- Covers one end of a stator tooth, guides the wire round it and holds the coil in place.
- Datum: the tooth's end face (z = 0) and the motor axis.
- Tooth: 14 mm wide; the coil's space runs from 61 to 71 mm from the axis. It has a 2.5 mm hole at 72.7 mm.
- Coil: 50 turns of 1.25 mm wire, building up 9.4 mm, wound under tension.
- Film 0.25 mm thick lies on both flanks and stands 2.5 mm past the end face.
- A connection ring rests on top at z = 15. It is 2 mm thick there, with a 2.2 mm hole at 72.7 mm.
- The rotor turns inside, at 57.8 mm radius. Neighbouring teeth stand at 30°.
- Up to about 340 V and 130 °C, near live copper: flame-retardant.
- Needed: 288,000 a year, one design for both ends of the tooth.

Heat, voltage and volume point to a moulding in PBT-GF30 V0. The mould parts at the face that lies on the tooth, and the cheeks taper 0.6° so that they release.

The wire runs over a seat 14 mm wide and 4 mm high. Its edges are rounded to 1.25 mm, so the first layer does not bend over a corner, and they begin above the 2.5 mm of film. Seat and coil reach 13.4 mm. The cheeks are 15 mm high, which keeps 1.6 mm above the last turn and carries the ring at its height.

The inner cheek starts at 59 mm radius, 1.2 mm clear of the rotor. The cheeks are 24 and 28 mm wide and stay clear of the neighbouring teeth's.

A tapered peg, 3 mm long, locates the part in the tooth. A 2 mm post on top, 2.5 mm high, passes through the ring.

The part in FreeCAD (millimetres):

```python
"""Tooth insulator."""

import math
import FreeCAD as App
import Part
from FreeCAD import Vector

TOOTH_W = 14
TIP_Y = 61
YOKE_Y = 71
PEG_Y, PEG_D, PEG_L, POST_D, POST_L = 72.7, 2.5, 3, 2, 2.5
FILM = 0.25
LINER_OUT, SEAT_R = 2.5, 1.5  # the film stands out past the stack, for creepage
SEAT_H = LINER_OUT + SEAT_R
CHEEK_H, CHEEK_IN, CHEEK_OUT = 15, 118, 149
DRAFT = CHEEK_H * math.tan(math.radians(0.6))


def make_drafted_block(width, y_min, y_max):
    """Stands on XY, centred on x, and draws in by DRAFT on each side over the cheek's height."""
    x = width / 2
    block = Part.makeWedge(
        -x, 0, -y_max, -y_max + DRAFT, -x + DRAFT,
        x, CHEEK_H, -y_min, -y_min - DRAFT, x - DRAFT,
    )
    return block.rotated(Vector(0, 0, 0), Vector(1, 0, 0), 90)


def make_tooth_insulator():
    """Stands on the end of a tooth that lies on Y: a round seat for the wire between two cheeks."""
    outer_cheek = make_drafted_block(28, YOKE_Y, YOKE_Y + 10).common(
        Part.makeCone(CHEEK_OUT / 2, CHEEK_OUT / 2 - DRAFT, CHEEK_H)
    )
    inner_cheek = make_drafted_block(24, TIP_Y - 10, TIP_Y).cut(
        Part.makeCone(CHEEK_IN / 2, CHEEK_IN / 2 + DRAFT, CHEEK_H)
    )

    seat = Part.makeBox(TOOTH_W, YOKE_Y - TIP_Y + 1, SEAT_H, Vector(-TOOTH_W / 2, TIP_Y - 0.5, 0))
    top_sides = [
        e for e in seat.Edges
        if e.CenterOfMass.z > SEAT_H - 0.01 and abs(e.CenterOfMass.x) > TOOTH_W / 2 - 0.01
    ]
    seat = seat.makeFillet(SEAT_R - FILM, top_sides)

    peg = Part.makeCone(PEG_D / 2 - 0.1, PEG_D / 2 - 0.03, PEG_L, Vector(0, PEG_Y, -PEG_L))
    post = Part.makeCone(POST_D / 2, POST_D / 2 - 0.1, POST_L, Vector(0, PEG_Y, CHEEK_H))
    return outer_cheek.multiFuse([inner_cheek, seat, peg, post]).removeSplitter()


result = make_tooth_insulator()
Part.show(result)
```
